The electronics box on a rover's deck has two equal end panels, which also hold it down. Heights count from the deck, x from the box's middle. The side panels' inner faces are at x ±180.5 mm, and the lid's bend begins 119 mm up. Angles cover the upright corners from x ±168 mm outward and reach down to the deck. The deck offers screws at x ±114 mm, 10 mm outside the panel's outer face: M5 at the front, M4 at the rear. Mast leads pass the front panel between x -58 and -24 mm, up to 25 mm high, and the box must lift off without unplugging them; a clip-on rubber trim for 1 mm sheet, 2 mm deep, will protect them. The rear panel should let warm air out. Four panels a year, used outdoors in dust.

The leads decide the shape. A closed hole would trap them, so the panel has a notch that is open at the bottom: x -65 to -19 mm and 29 mm high, with 10 mm corner radii that the trim can follow. With the trim on, the leads still pass freely. The rear panel is the same one turned round, so one drawing covers both ends. Its notch alone would let little warm air out: with the trim on it ends 27 mm up, and the warm air gathers above that, under the lid. So the panel has a row of ten 12 mm holes as well, 24 mm apart about the middle and centred 98 mm up, 3 mm clear of the lid's lower edge at 107 mm. The warm air leaves by these, and the notches let the cool air in.

I cut the panel from 1 mm 5052-H32, which suits the trim and folds at a 1 mm radius. It is 360 mm wide, half a millimetre clear of each side, and ends 118.5 mm up, just under the lid's bend.

The feet fold outward, so the screws can be reached with the box closed. There are two, because the notch interrupts them. They stop 4 mm from the notch and at x ±166 mm, 2 mm short of the corner angles. Their 5.5 mm holes take M5 in front and M4 behind. The panel is anodised.

The model, in build123d:

```python
"""Box end."""

import math
from build123d import *

EAST, NORTH, UP = Vector(1, 0, 0), Vector(0, 1, 0), Vector(0, 0, 1)
SOUTH = -NORTH
DOWN = -UP
CLEAR = {2.5: 2.9, 3: 3.4, 4: 4.5, 5: 5.5, 6: 6.6, 8: 9}


def both(*values):
    return [side * v for v in values for side in (-1, 1)]


def at(origin=(0, 0, 0), z=UP, x=None):
    """The place at origin whose Z axis is z."""
    return Plane(origin, x_dir=x, z_dir=z).location


DECK = 520
SKIN = 1.5
POST_X = 114
BOX_HALF = 183
BOX_TOP = 642
BOX_EDGE = 15
BOX_SHEET = 1
BOX_FOOT = 10
NOTCH_X, NOTCH_HALF, NOTCH_HIGH = -42, 23, 29


def outline(points):
    """A face through (x, y) or (x, y, corner radius)."""
    corners, edges = [], []
    for before, p, after in zip(points[-1:] + points, points, points[1:] + points[:1]):
        v = Vector(*p[:2])
        a, b = (Vector(*before[:2]) - v).normalized(), (Vector(*after[:2]) - v).normalized()
        if len(p) > 2:
            half = math.radians(a.get_angle(b)) / 2
            corners.append((v + a * (p[2] / math.tan(half)), v + (a + b).normalized() * (p[2] / math.sin(half) - p[2]), v + b * (p[2] / math.tan(half))))
        else:
            corners.append((v, None, v))
    for (start, middle, end), following in zip(corners, corners[1:] + corners[:1]):
        if middle is not None:
            edges.append(Edge.make_three_point_arc(start, middle, end))
        if (following[0] - end).length > 1e-6:
            edges.append(Edge.make_line(end, following[0]))
    face = Face(Wire(edges))
    return face if face.normal_at().Z > 0 else -face


def block(x, y, z, mode=Mode.ADD, radius=0):
    """A box between pairs of coordinates, with its upright edges rounded."""
    corner = (radius,) if radius else ()
    extrude(Plane.XY.offset(z[0]) * outline([(x[i], y[j], *corner) for i, j in ((0, 0), (1, 0), (1, 1), (0, 1))]), z[1] - z[0], mode=mode)


def prism(plane, points, span, mode=Mode.ADD):
    """An outline on a plane, extruded between two heights above it."""
    extrude(plane.offset(span[0]) * outline(points), span[1] - span[0], dir=plane.z_dir, mode=mode)


def hole(points, way, steps):
    """Holes from each point along way; steps are (diameter, depth)."""
    section = [(0, steps[0][1]), *[(d / 2, depth) for d, depth in steps], *([(0, steps[-1][1])] if steps[-1][0] else [])]
    tool = Solid.revolve(Plane.XZ * outline(section), 360, Axis.Z)
    add([at(p, way) * tool for p in points], mode=Mode.SUBTRACT)


def drill(points, way, d, depth, blind=False):
    hole(points, way, [(d, 0), (d, depth), *([(0, depth + 0.3 * d)] if blind else [])])


def flange(root, out, up, width, t, r, leg):
    """Folds a flange up at right angles. root: the middle of the edge, on the inside face; leg: its length past the bend, or its outline."""
    side, k = Plane(root, x_dir=out, z_dir=out.cross(up)), math.sqrt(0.5)
    bend = Face(Wire([Edge.make_three_point_arc((0, 0), (r * k, r - r * k), (r, r)), Edge.make_line((r, r), (r + t, r)),
                      Edge.make_three_point_arc((r + t, r), ((r + t) * k, r - (r + t) * k), (0, -t)), Edge.make_line((0, -t), (0, 0))]))
    extrude(side.offset(-width / 2) * bend, width, dir=side.z_dir)
    points = leg if isinstance(leg, list) else [(-width / 2, 0), (width / 2, 0), (width / 2, leg, 2), (-width / 2, leg, 2)]
    prism(Plane(Vector(root) + out * r + up * r, x_dir=up.cross(out), z_dir=out), points, (0, t))


ACROSS = Plane((0, 0, 0), x_dir=EAST, z_dir=SOUTH)  # outlines in (x, z), extruded toward -y
BOX_HEIGHT = BOX_TOP - DECK
BOX_PANEL_TOP = BOX_HEIGHT - 2 * SKIN - 0.5


def notch(grow):
    half, high, r = NOTCH_HALF + grow, NOTCH_HIGH + grow, 10 + grow
    return [(NOTCH_X - half, 2 * BOX_SHEET), (NOTCH_X + half, 2 * BOX_SHEET), (NOTCH_X + half, high, r), (NOTCH_X - half, high, r)]


foot = BOX_HALF - BOX_EDGE - 2
with BuildPart() as panel:
    block(both(BOX_HALF - SKIN - BOX_SHEET - 0.5), (0, BOX_SHEET), (2 * BOX_SHEET, BOX_PANEL_TOP))
    for start, end in ((-foot, NOTCH_X - NOTCH_HALF - 4), (NOTCH_X + NOTCH_HALF + 4, foot)):
        flange(((start + end) / 2, 0, 2 * BOX_SHEET), DOWN, SOUTH, end - start, BOX_SHEET, BOX_SHEET, BOX_FOOT + 6)
    drill([(x, -BOX_FOOT, 0) for x in both(POST_X)], UP, CLEAR[5], BOX_SHEET)
    prism(ACROSS, notch(0), (-BOX_SHEET, 0), Mode.SUBTRACT)  # the box lifts off the mast's leads; cool air comes in here
    drill([(x, 0, 98) for x in both(*range(12, 109, 24))], NORTH, 12, BOX_SHEET)  # warm air leaves here, just below the lid's edge

result = panel.part
```
